- Four of these join a drone's motor seat to the hoop round its propeller; eighty a year.
- Datum: frame centre, x along the radius, z along the rotor axis.
- Motor seat: disc 50 mm across and 2 mm thick, top face at z = -23. A notch in its edge, 2.3 mm wide, has its floor at x = 23.
- Hoop: 82 to 93 mm radius, z = 6 to 8.4. The notch in its outer edge has its floor at x = 92.2.
- On the seat stands a motor foot of 15 mm radius. Screw heads under the seat reach 12.3 mm radius.
- The propeller sweeps 76 mm radius from about z = 27 up.
- All of it must turn inside a sphere of 102 mm radius.
- Load: 2.45 N along z. A motor cable will be tied along one spoke.
- The spoke stands in the air stream and should block little of it.

Standing on edge, a thin sheet is stiff against thrust and blocks little air, so each spoke is routed from 2 mm FR4.

The bar is 10 mm deep and rises at 22 degrees from seat to hoop. It is cut into a zigzag truss with 1.7 mm members. Bending over about 60 mm puts 2.45 × 60 / 8.3 = 18 N into a rail of 1.7 x 2 mm, which is 5 MPa. 

Each end is a fork, and both forks open inward. One push from outside therefore seats the spoke on disc and hoop together, and epoxy fixes it. The forks are 0.3 mm wider than the sheets, for thickness tolerance and adhesive. Their inside corners are relieved.

The seat's upper jaw stops at 18 mm radius, clear of the motor's foot, and the lower one at 15 mm, clear of the screws. The head reaches 96 mm from the centre, which leaves 6 mm.

The part in build123d (millimetres):

```python
"""Spoke. x along the radius, y along the rotor axis. Both forks open inward: one push seats them on hoop and motor seat."""

import math
from build123d import *

MEDIUM_SHEET = 2.4
THIN_SHEET = 2
SLOT_PLAY = 0.3  # for the sheet's thickness and the cut; epoxy fills it
ROUTER_R = 0.6  # inside corners; those that take a square edge are relieved
HOOP_IN = 82
HOOP_OUT = 93
HOOP_Z = 6
HOOP_NOTCH = 0.8
HOOP_TOP_Z = HOOP_Z + MEDIUM_SHEET
SPOKE_ROOT, SPOKE_TIP, SPOKE_DEPTH, SPOKE_WEB, SPOKE_BAYS = (25, -30), (84, -5.7), 10, 1.7, 13
SPOKE_SLOPE = math.degrees(math.atan2(SPOKE_TIP[1] - SPOKE_ROOT[1], SPOKE_TIP[0] - SPOKE_ROOT[0]))
SEAT_D, SEAT_Z, SEAT_NOTCH = 50, -23, 2


def polar(radius, angle):
    return radius * math.cos(math.radians(angle)), radius * math.sin(math.radians(angle))


def turned(point, angle):
    x, y = polar(1, angle)
    return point[0] * x - point[1] * y, point[0] * y + point[1] * x


def truss(nodes, web):
    """The triangular openings of a Warren truss whose bars, web wide, zigzag through the nodes."""
    triangles = []
    for a, b, c in zip(nodes, nodes[1:], nodes[2:]):
        sides = math.dist(b, c), math.dist(c, a), math.dist(a, b)
        centre = [sum(s * p[i] for s, p in zip(sides, (a, b, c))) / sum(sides) for i in (0, 1)]
        inradius = abs((b[0] - a[0]) * (c[1] - a[1]) - (b[1] - a[1]) * (c[0] - a[0])) / sum(sides)
        keep = 1 - web / 2 / inradius
        triangles.append([tuple(o + (v - o) * keep for o, v in zip(centre, p)) for p in (a, b, c)])
    return triangles


def rounded(polygons, radius):
    """A sketch of polygons with round corners."""
    with BuildSketch() as sketch:
        for corners in polygons:
            area = sum(a[0] * b[1] - a[1] * b[0] for a, b in zip(corners, [*corners[1:], corners[0]]))
            Polygon(*(corners if area > 0 else corners[::-1]), align=None)
        fillet(sketch.vertices(), radius)
    return sketch.sketch


def reliefs(corners):
    """Router cuts into the corners of a notch, so that a square edge seats in it."""
    with Locations(*corners):
        Circle(ROUTER_R, mode=Mode.SUBTRACT)


def at_corners(sketch, corners):
    return [v for v in sketch.vertices() if any(math.dist((v.X, v.Y), c) < 0.01 for c in corners)]


length = math.dist(SPOKE_ROOT, SPOKE_TIP)
at = lambda along, across: tuple(o + v for o, v in zip(SPOKE_ROOT, turned((along, across), SPOKE_SLOPE)))
edge, rail = SPOKE_DEPTH / 2, SPOKE_DEPTH / 2 - 0.85
seat_x, seat_low = SEAT_D / 2 - SEAT_NOTCH, SEAT_Z - THIN_SHEET - SLOT_PLAY
hoop_x, hoop_top = HOOP_OUT - HOOP_NOTCH, HOOP_TOP_Z + SLOT_PLAY
head, hook = HOOP_OUT + 2.3, HOOP_TOP_Z + 3
nodes = [at(2 + (length - 2) * k / (SPOKE_BAYS - 1), rail if k % 2 == 0 else -rail) for k in range(SPOKE_BAYS)]
nodes += [(91.2, -6), (89.5, 4.8)]
with BuildPart() as spoke:
    with BuildSketch() as outline:
        with BuildLine():
            Polyline(
                (head, 3), (head, hook), (HOOP_IN - 1.5, hook), (HOOP_IN - 1.5, hoop_top), (hoop_x, hoop_top), (hoop_x, HOOP_Z), (HOOP_IN + 0.5, HOOP_Z),
                at(length - 2, edge), at(5, edge), (seat_x + 2, SEAT_Z + 2.2), (seat_x - 5, SEAT_Z + 2.2), (seat_x - 5, SEAT_Z), (seat_x, SEAT_Z),
                (seat_x, seat_low), (15, seat_low), (15, seat_low - 3), at(-3, -edge), at(length + 1, -edge),
            )
            ThreePointArc(at(length + 1, -edge), (93.2, -4.6), (head, 3))
        make_face()
        fillet(at_corners(outline, [at(length - 2, edge), at(5, edge)]), 1)
        reliefs([(hoop_x - ROUTER_R / 2, z) for z in (hoop_top, HOOP_Z)] + [(seat_x - ROUTER_R / 2, z) for z in (SEAT_Z, seat_low)])
        add(rounded(truss(nodes, SPOKE_WEB), 0.7), mode=Mode.SUBTRACT)
    extrude(amount=THIN_SHEET)

result = spoke.part
```
